- In a lifting column, this part carries the force of a lead screw's nut up to the plate that holds a robot arm, 475 mm higher.
- The screw runs up its middle; its largest collar is 22 mm across.
- Lower end: the nut's flange, 38 mm square, bears against it. Four shoulder screws with 9.5 mm of M5 thread come from below at ±13.5 mm from the axis. The nut's body, 25 mm across, stands up inside and may float 0.8 mm sideways.
- Upper end: four M5 screws from above on the same pattern, reaching in 13 mm.
- A plastic fork slides along its outside.
- An end switch stands 20.5 mm from the axis on one side, a sheet-metal wire duct 20.5 mm from it on the next, and the motor 21 mm from it on the side opposite the switch.
- Push: 1.5 kN normally, 2.8 kN at the motor's peak.
- 1,500 a year.

The load is small for any tube that fits round the nut, so the neighbours set the section. A 27 mm bore leaves 1 mm round the nut's body, just more than its 0.8 mm of float, and 2.5 mm round the screw's collar.

The screws at ±13.5 mm need metal in the corners, which a square section has: 36 mm outside, with 4 mm corner radii. It clears the switch and the duct by 2.5 mm and the motor by 3 mm, and its flat sides guide the fork.

I extrude it in 6063-T6 with four 4.2 mm channels, the tapping size for M5, so no long holes are drilled. Both ends are milled square, because they set how straight the push is, and tapped 15 mm deep.

The section has about 650 mm², so 2,800 N gives 4 MPa. At 475 mm long, buckling is far away.

The part in build123d (millimetres):

```python
"""Push tube. Extrusion with four screw channels, from the upper nut to the robot plate"""

from types import SimpleNamespace
from build123d import *

CORE = {3: 2.5, 4: 3.3, 5: 4.2, 6: 5, 8: 6.8, 10: 8.5}
SKIRT_GAP = 2
INNER = SimpleNamespace(half=64.5, bevel=15, long=602, channel=50.5, screw=8, corner=64, pads=None, wall=4)
BOTTOM_PLATE = (204, 180, 15)
MIDDLE_PLATE = 15
NUT_AT = 49
NUT_FLANGE = (38, 8)
NUT_SCREWS = 27
PUSH_TUBE, PUSH_BORE, PUSH_THREAD = 36, 27, 15
DECK_CLOSED = BOTTOM_PLATE[2] + NUT_AT + NUT_FLANGE[1] + MIDDLE_PLATE
SKIRT = DECK_CLOSED - BOTTOM_PLATE[2] - SKIRT_GAP  # the middle tube's length under the intermediate plate's top
TOP_CLOSED = DECK_CLOSED - SKIRT + INNER.long
PUSH_LONG = TOP_CLOSED - DECK_CLOSED - NUT_AT - NUT_FLANGE[1]


def square_of(x, y=None, about=(0, 0)):
    return [(about[0] + i * x, about[1] + k * (y or x)) for i, k in ((1, 1), (-1, 1), (-1, -1), (1, -1))]


with BuildPart() as tube:
    with BuildSketch():
        RectangleRounded(PUSH_TUBE, PUSH_TUBE, 4)
        Circle(PUSH_BORE / 2, mode=Mode.SUBTRACT)
        with Locations(square_of(NUT_SCREWS / 2)):
            Circle(CORE[5] / 2, mode=Mode.SUBTRACT)
    extrude(amount=PUSH_LONG)
    with Locations([(x, y, z) for x, y in square_of(NUT_SCREWS / 2) for z in (0, PUSH_LONG)]):
        Cylinder(2.5, 2 * PUSH_THREAD, mode=Mode.SUBTRACT)

result = tube.part
```
